Inside a robot's pressure tube, the far end of the equipment tray hangs free, and a camera must look out through a dome beyond it. One part should settle both; 30 are needed a year.

Datum: the tray's end edge, on the tube's axis, forward toward the dome.

- Tube bore 101.6 as far as 2 forward, widening to 104 by 3 forward. At 6 forward stands a flange with an 80 bore, which must not be touched.
- The tray's underside is 3 above the axis. It has 3.4 holes at ±18, 8 back from its edge.
- Camera: a 32 mm square board, 28 hole spacing, parts on its back, lens 22 high. The board belongs within 5 mm of the dome's centre, which is at 49.
- The dome's inner radius is 40. It points down in use, so a leak probe, 3 by 12 by 8, must sit beyond the lens to meet the first water.
- Cables pass forward.
- Knocks load the tray's end with 50 N. Dry air to 55 °C.

Centring, camera and probe sit at different depths, so one printed PA12 piece replaces a stack of brackets.

A disc of 99.6, 1 mm a side inside the 101.6 bore, carries the tray's end. Its edges are chamfered by 1 and the bore widens from 2 forward, so 1 mm of its full rim lies in the narrow bore. It is 4 thick and stops 2 short of the flange. Four 16 mm holes let cables and water through.

Behind it a shelf, 52 wide and 8 thick, lies under the tray, with two 4 mm holes for M3 inserts below the tray's own. The 28 mm bore runs on through the disc and leaves 24 of the shelf's width joined to it. At 50 N and an 8 mm lever that root sees 400 / (24 × 8² / 6) = 1.6 MPa, little for PA12.

In front, a tower 35 square rises 43 and puts the camera board at 47, 2 from the dome's centre. Its 28 mm bore gives room for the parts on the board's back. Four 1.7 pilot holes on the 28 spacing take thread-cutting screws.

A finger, 3 by 8, runs up the tower's side and 33 beyond, 11 past the lens. The probe stuck to it stays inside the dome's 40 mm radius.

The model, in FreeCAD:

```python
"""Camera carrier. The disc that centres the tray's far end, with a shelf for the tray and a tower for the camera; +z points to the dome."""

import math

import FreeCAD as App
import Part
from FreeCAD import Vector

SIDES = (-1, 1)
TUBE_REAR = 240
CAP_FLOOR = 13
BRIDGE_Y = TUBE_REAR - CAP_FLOOR
TRAY_Z = 3
TRAY_Y = (-265, BRIDGE_Y - 2)
BOARD_R = 3
CARRIER_D, CARRIER_T, CARRIER_VENT, SHELF, SHELF_SCREWS = 99.6, 4, (16, 35), (52, 16, 8), (18, -257)
TOWER, TOWER_L, TOWER_BORE, TOWER_PILOT = 35, 43, 28, (1.7, 8)
CAMERA_HOLES = 28
PROBE, FINGER = (3, 12, 8), (3, 8, 33)  # the finger holds a leak probe in the dome's tip, 11 below the lens: 10 ml wet it
CAMERA_Y = TRAY_Y[0] - CARRIER_T - TOWER_L
PROBE_AT = (TOWER / 2 + FINGER[0] - 1, CAMERA_Y - FINGER[2], 0)


def insert_hole(d):
    return d + 1


disc = Part.makeCylinder(CARRIER_D / 2, CARRIER_T)
disc = disc.makeChamfer(1, [e for e in disc.Edges if isinstance(e.Curve, Part.Circle)])

tower = Part.makeBox(TOWER, TOWER, TOWER_L, Vector(-TOWER / 2, -TOWER / 2, CARRIER_T))
tower = tower.makeFillet(BOARD_R, [e for e in tower.Edges if e.BoundBox.ZLength > TOWER_L / 2])

top = CARRIER_T + TOWER_L
carrier = disc.fuse(tower).cut(Part.makeCylinder(TOWER_BORE / 2, top + 1, Vector(0, 0, -1)))

finger_l = FINGER[2] + PROBE[1]
finger = Part.makeBox(
    FINGER[0], FINGER[1], finger_l,
    Vector(PROBE_AT[0] - FINGER[0], -FINGER[1] / 2, TRAY_Y[0] - PROBE_AT[1] - finger_l),
)
shelf = Part.makeBox(SHELF[0], SHELF[2], SHELF[1], Vector(-SHELF[0] / 2, TRAY_Z - SHELF[2], -SHELF[1]))
carrier = carrier.multiFuse([finger, shelf]).removeSplitter()

holes = []
for i in range(4):
    a = math.radians(45 + 90 * i)
    at = Vector(CARRIER_VENT[1] * math.cos(a), CARRIER_VENT[1] * math.sin(a), -1)
    holes.append(Part.makeCylinder(CARRIER_VENT[0] / 2, CARRIER_T + 2, at))
for s in SIDES:
    at = Vector(s * SHELF_SCREWS[0], TRAY_Z - SHELF[2] - 1, TRAY_Y[0] - SHELF_SCREWS[1])
    holes.append(Part.makeCylinder(insert_hole(3) / 2, SHELF[2] + 2, at, Vector(0, 1, 0)))
for sx in SIDES:
    for sy in SIDES:
        at = Vector(sx * CAMERA_HOLES / 2, sy * CAMERA_HOLES / 2, top - TOWER_PILOT[1])
        holes.append(Part.makeCylinder(TOWER_PILOT[0] / 2, TOWER_PILOT[1] + 1, at))

result = carrier.cut(holes)
Part.show(result)
```
